- Job: stop two loose deck planks creeping out of the rear of a bench machine, and hide their sawn ends.
- Datum: machine centre line, and the planks' underside.
- Planks: 18 high, 156.6 wide, centred at ±128.5. Each has M4 threads in its end at height 9: x = ±70.5 and ±186.5.
- Frame sides: end faces flush with the planks, outer edges at ±234, M4 threads at x = ±229, height 9.
- Between the planks: a fixed bed 100 wide, its end flush with theirs. Each plank is 498 long and slides between bed and frame side with 0.2 of play on either hand.
- Below: a panel whose top edge is 0.3 under the planks. Above: a plate starting 0.3 over the deck.
- Load: at most 5 N of creep from each plank.
- Dealers take it off to reach the electronics.
- Indoors, with oil drips. 300 a year.

One strip across both planks means six screws open the whole deck. I laser-cut it from 1.52 mm DC01 and powder coat it against the oil; it needs no bend.

It is 468 x 18, so it covers the plank ends exactly and leaves the 0.3 gaps to the panel below and the plate above. Corners have a 1.5 radius. All six holes are 4.5 for M4. The end holes sit 5 from the edge, which leaves 2.75 of metal.

Only the two end screws hold it to the frame. The planks have too little play to turn, so each comes out square, and the strip bends between its end screw and the outer plank screw, 42.5 away. With 5 N from each plank the moment at the outer plank holes is at most 5 x 42.5 = 213 N mm. Across the hole the section modulus is 13.5 x 1.52²/6 = 5.2 mm³, giving 41 MPa. The strip gives by 5 x 42.5³/(3 x 210,000 x 5.3) = 0.1 mm. That is enough for creep, but it is no handle.

The part in build123d (millimetres):

```python
"""Deck strip. Holds the planks in. Drawn in x and height above the bench; the planks' underside is at 107."""

from build123d import *

SIDES = (-1, 1)
CLEAR = {3: 3.4, 4: 4.5, 5: 5.5, 6: 6.6, 8: 9}
SHEET = 1.52
DECK_Z = 125
BASE_HALF = 234
SIDE_W = 27
SIDE_WALL = 10
DECK_HALF = BASE_HALF - SIDE_W
CROSS_TOP = 107
PLANK_RIB_X = 58
REAR_SCREW_X, STRIP_Z = BASE_HALF - SIDE_WALL / 2, (CROSS_TOP + DECK_Z) / 2
CHANNEL_W = 100
PLANK_X = (DECK_HALF + CHANNEL_W / 2) / 2
STRIP_SCREWS = [(j * x, STRIP_Z) for j in SIDES for x in (PLANK_X - PLANK_RIB_X, PLANK_X + PLANK_RIB_X, REAR_SCREW_X)]

with BuildPart() as strip:
    with BuildSketch():
        with Locations((0, STRIP_Z)):
            RectangleRounded(2 * BASE_HALF, DECK_Z - CROSS_TOP, 1.5)
        with Locations(*STRIP_SCREWS):
            Circle(CLEAR[4] / 2, mode=Mode.SUBTRACT)
    extrude(amount=SHEET)

result = strip.part
```
